Wall between battery and electrics in a cleaning robot. Datum: floor under its centre, y forward; x, z in mm.

- Battery: front face y 84, top z 400; it must not jump up.
- Below: plate at z 194, M5 screws at x ±105, y 98.
- Above: the head's floor at z 441, M4 screws from above at x ±60, y 76; about 80 N.
- Electrics in front, M4: z 360, x −172, −24; z 255, x −175, −93, 116, 184; z 262, x −21, 21, 51, 93. Board, M3: x 25, 95, 165 at z 295 and 395.
- Side hatches: 10 mm magnets at y 98, z 234 and 381, seated 7 mm inside the skin. The skin is 250 from centre at z 198, 199 at z 441.
- Cables: 20 mm hole at −217, 238; 40 × 18 at −25, 421.

Indoors, damp. 2,000 a year.

The hatch magnets need iron, so the wall is mild steel, 2 mm, laser cut, bent and zinc plated against the damp. Four flanges join it to its neighbours.

The foot turns forward, where a long key reaches its screws. The crown turns back over the battery and carries clinch nuts for the head's screws. Two side flanges lean with the skin and give the magnets their landing. All are 20 mm wide, and they stiffen the wall.

The rear face stands at y 86, 2 mm from the battery. Holes at x ±110 take two round keepers, which stick out over the pack, 1 mm above its top, and hold it down.

Units hang on pressed-in M4 studs and the board on standoffs, so one person can fit them from the front without holding a nut behind. Two openings of 100 × 64 lie behind the largest unit and the board.

The model, in build123d:

```python
"""Front bulkhead. Front wall of the battery bay and panel for the electrics; the hatches' magnets hold on its side flanges."""

import math
from build123d import *

SIDES = (1, -1)  # right, left
CUT = Mode.SUBTRACT
BODY_KNEE = 198
BODY_TOP = 441
KNEE_HALF = 250
NECK_HALF = 199
BODY_SLOPE = (KNEE_HALF - NECK_HALF) / (BODY_TOP - BODY_KNEE)
HATCH_LOW = 199
HATCH_TOP = 419
HATCH_INSET = 7
PLATE_T, SHEET_T = 3, 2
FLOOR_LOW = 191
FLOOR_TOP = FLOOR_LOW + PLATE_T
CLINCH = {3: (4.2, 6.3, 1.5), 4: (5.4, 7.9, 2), 5: (6.4, 8.7, 2)}  # self-clinching nuts: hole, body, height
BATTERY = (400, 80, 200)
BATTERY_LOW = 200
FRONT_WALL_Y = 88
WALL_FLANGE = 20
TOWER_X = 105
CROWN_X = 60
FRONT_FOOT_Y = 98
FRONT_CROWN_Y = 76
KEEPER = (7.1, 14)
KEEPER_X = 110
BOARD_AT = (95, 345)
BOARD_HOLES = [(k * 70, t * 50) for k in (-1, 0, 1) for t in SIDES]
DRIVER = (-98, 360), (136, 97, 31), 148
FUSE_BOX = (-134, 255), (70, 44, 28), 82
CONVERTER = (150, 255), (56, 44, 22), 68
DRIVE_RELAY = (0, 262), (30, 30, 30), 42
CHARGE_DIODE = (72, 262), (30, 30, 30), 42
SUPPLY_HOLE = (-217, 238)
SMALL_HOLE_D = 20


def body_half(z):
    return KNEE_HALF - (z - BODY_KNEE) * BODY_SLOPE


def wall_plane(half, lean, way, along, z):
    """On a flat side of the skin that faces way (degrees from +x): x runs level, y up the wall, z outward."""
    plane = Plane((half, along, z), x_dir=(0, 1, 0), z_dir=(1, 0, lean))
    return Plane(Rot(0, 0, way) * plane.location)


def body_plane(way, along, z):
    return wall_plane(body_half(z), BODY_SLOPE, way, along, z)


def hatch_plane(side):
    return body_plane(90 - 90 * side, 0, (HATCH_LOW + HATCH_TOP) / 2)


def flange(t, start, end, out, up, height):
    """A square bend of inner radius t on the plate's edge from start to end; height counts from the plate's far face."""
    plane = Plane(start, x_dir=out, z_dir=Vector(out).cross(Vector(up)))
    with BuildSketch() as section:
        with Locations((0, t)):
            Circle(2 * t)
            Circle(t, mode=CUT)
            Rectangle(3 * t, 3 * t, align=(Align.MIN, Align.MAX), mode=Mode.INTERSECT)
        with Locations((t, t)):
            Rectangle(t, height - 2 * t, align=Align.MIN)
    way = Vector(end) - Vector(start)
    extrude(plane * section.sketch, way.length, dir=way.normalized())


def outline(points, plane=Plane.XY, r=0):
    with BuildSketch(plane) as sketch:
        with BuildLine():
            Polyline(*points, close=True)
        make_face()
        if r:
            fillet(sketch.vertices(), r)
    face = sketch.sketch.face()
    return face if face.normal_at().dot(plane.z_dir) > 0 else -face


def rounded(w, h, r, plane=Plane.XY, at=(0, 0)):
    with BuildSketch(plane) as sketch:
        with Locations(at):
            SlotOverall(w, h) if 2 * r >= h else RectangleRounded(w, h, r)
    return sketch.sketch


def holes(points, d):
    """Round holes in the open BuildSketch."""
    with Locations(*points):
        Circle(d / 2, mode=CUT)


def mirrored(points):
    return [(s * x, y) for s in SIDES for x, y in points]


FRONT_CROWN_SCREWS = mirrored([(CROWN_X, FRONT_CROWN_Y)])


def ears(unit):
    (x, z), _, pitch = unit
    return [(x + s * pitch / 2, z) for s in SIDES]


def upright_holes(points, d, low, top):
    with BuildSketch(Plane.XY.offset(low)) as sketch:
        with Locations(*points):
            Circle(d / 2)
    extrude(sketch.sketch, top - low, mode=CUT)


PANEL_STUDS = [p for unit in (DRIVER, FUSE_BOX, CONVERTER, DRIVE_RELAY, CHARGE_DIODE) for p in ears(unit)]
KEEPERS = mirrored([(KEEPER_X, BATTERY_LOW + BATTERY[2] + 1 + KEEPER[0] / 2)])  # they stand over the battery, and hold it down
STANDOFFS = [(BOARD_AT[0] + u, BOARD_AT[1] + v) for u, v in BOARD_HOLES]
WALL_LOW, WALL_TOP = FLOOR_TOP + 2 * SHEET_T, BODY_TOP - 2 * SHEET_T
TRUNK, TRUNK_HOLE = (40, 18), (-25, 421)
FLANGE_INSET = HATCH_INSET + 2 * SHEET_T * math.hypot(1, BODY_SLOPE)


def bulkhead_outline(*stations):
    """Through (z, inset from the body's skin)."""
    right = [(body_half(z) - inset, z) for z, inset in stations]
    return right + [(-x, z) for x, z in reversed(right)]


near, far = FRONT_WALL_Y, FRONT_WALL_Y - SHEET_T
with BuildPart() as part:
    with BuildSketch(Plane.XZ.offset(-near)):
        add(outline(bulkhead_outline((WALL_LOW, FLANGE_INSET), (WALL_TOP, FLANGE_INSET))))
        holes(PANEL_STUDS, 4)
        holes(STANDOFFS, 4.2)
        holes(KEEPERS, KEEPER[0])
        holes([SUPPLY_HOLE], SMALL_HOLE_D)
        add(rounded(*TRUNK, 99, at=TRUNK_HOLE), mode=CUT)
        for x, z in (DRIVER[0], BOARD_AT):
            add(rounded(100, 64, 10, at=(x, z)), mode=CUT)
    extrude(amount=SHEET_T)
    flange(SHEET_T, (-TOWER_X - 15, near, WALL_LOW), (TOWER_X + 15, near, WALL_LOW), (0, 0, -1), (0, 1, 0), WALL_FLANGE)
    flange(SHEET_T, (-TOWER_X - 60, far, WALL_TOP), (TOWER_X + 60, far, WALL_TOP), (0, 0, 1), (0, -1, 0), WALL_FLANGE)
    for s in SIDES:
        low, top = ((s * (body_half(z) - FLANGE_INSET), near, z) for z in (HATCH_LOW + 16, HATCH_TOP - 16))
        flange(SHEET_T, low, top, hatch_plane(s).z_dir, (0, 1, 0), WALL_FLANGE)
    upright_holes(mirrored([(TOWER_X, FRONT_FOOT_Y)]), 5.5, FLOOR_TOP, WALL_LOW)
    upright_holes(FRONT_CROWN_SCREWS, CLINCH[4][0], WALL_TOP, BODY_TOP)

result = part.part
```
